Fitters clamp a 25 mm2 cable in a breaker by turning this screw to 3.5 N m; it stands on a copper plate and draws a cage with an M6 x 1 thread up under the cable, which takes about 2.9 kN. Taking the plate's upper face as zero, the cage's threaded roof is 3.05 mm thick and its top travels from 6.2 to 14.8 mm; a rib holds the screw down at 18.9 mm, the nearest side wall is 4.6 mm from its axis, and the case above has a 6.8 mm hole for a PZ2 bit or a 6.5 mm blade, through which the screw must not fall out. Each breaker has two, so the need is 600,000 a year, for dry cabinets.

The tip pushes and the thread pulls, so the screw is a small jack that stays at one height. Its shank is 15.8 mm long: the cage's top rises to 14.8 mm, and 1.0 mm remains under the head.

The head is 8.6 mm wide, too large for the 6.8 mm hole, and 3 mm high, which leaves 0.1 mm under the rib. It has a cross recess 2.4 mm deep for the PZ2 bit and a slot 1.4 mm wide and 1.2 mm deep for the blade. A 6.5 mm blade is itself 1.2 mm thick, so a 1.2 mm slot would leave it no play, and many blades wouldn't enter; this one leaves 0.2 mm.

The tip is flat and 4.8 mm across inside its chamfer. It presses the copper with 2,900 / 18.1 = 160 MPa; a point would dig in.

If the whole torque reached the thread, its 4.77 mm core would see 164 MPa of shear beside 162 MPa of pressure, together about 330 MPa. Plain 4.8 steel yields at 340, so the screw is 23MnB4 hardened to class 8.8. It is cold headed with its recess, then slotted, thread rolled and zinc plated.

CAD program (FreeCAD, mm):

```python
"""Terminal screw."""

import math

import FreeCAD as App
import Part
from FreeCAD import Vector

SCREW_D = 6
SCREW_L, HEAD_D, HEAD_H = 15.8, 8.6, 3
RECESS, RECESS_CONE, SLOT = (5, 1.1, 2.4), (3.6, 2.5), (1.4, 1.2)  # for a PZ2 bit, ISO 4757, or a 6.5 blade, 1.2 thick; straight wings
HEAD_ROUND = 0.8


def pocket(length, width, depth):
    """A centred box, sunk from the top of the head."""
    return Part.makeBox(length, width, depth, Vector(-length / 2, -width / 2, top - depth))


r, top = SCREW_D / 2, SCREW_L + HEAD_H

# Half section (radius, z), from the rounded edge of the head inwards and back up the outside
points = [(HEAD_D / 2 - HEAD_ROUND, top), (RECESS_CONE[0] / 2, top), (RECESS_CONE[1] / 2, top - RECESS[2]),
          (0, top - RECESS[2]), (0, 0), (r - 0.6, 0), (r, 0.6), (r, SCREW_L), (HEAD_D / 2, SCREW_L),
          (HEAD_D / 2, top - HEAD_ROUND)]
outline = [Vector(x, 0, z) for x, z in points]
bulge = HEAD_ROUND * (1 - math.sqrt(0.5))
arc = Part.Arc(outline[-1], Vector(HEAD_D / 2 - bulge, 0, top - bulge), outline[0]).toShape()
section = Part.Face(Part.Wire(Part.makePolygon(outline).Edges + [arc]))
screw = section.revolve(Vector(0, 0, 0), Vector(0, 0, 1), 360)

wings = pocket(*RECESS).fuse(pocket(RECESS[1], RECESS[0], RECESS[2]))
screw = screw.cut(wings).removeSplitter()
screw = screw.cut(pocket(HEAD_D + 1, *SLOT)).removeSplitter()

result = screw
Part.show(result)
```
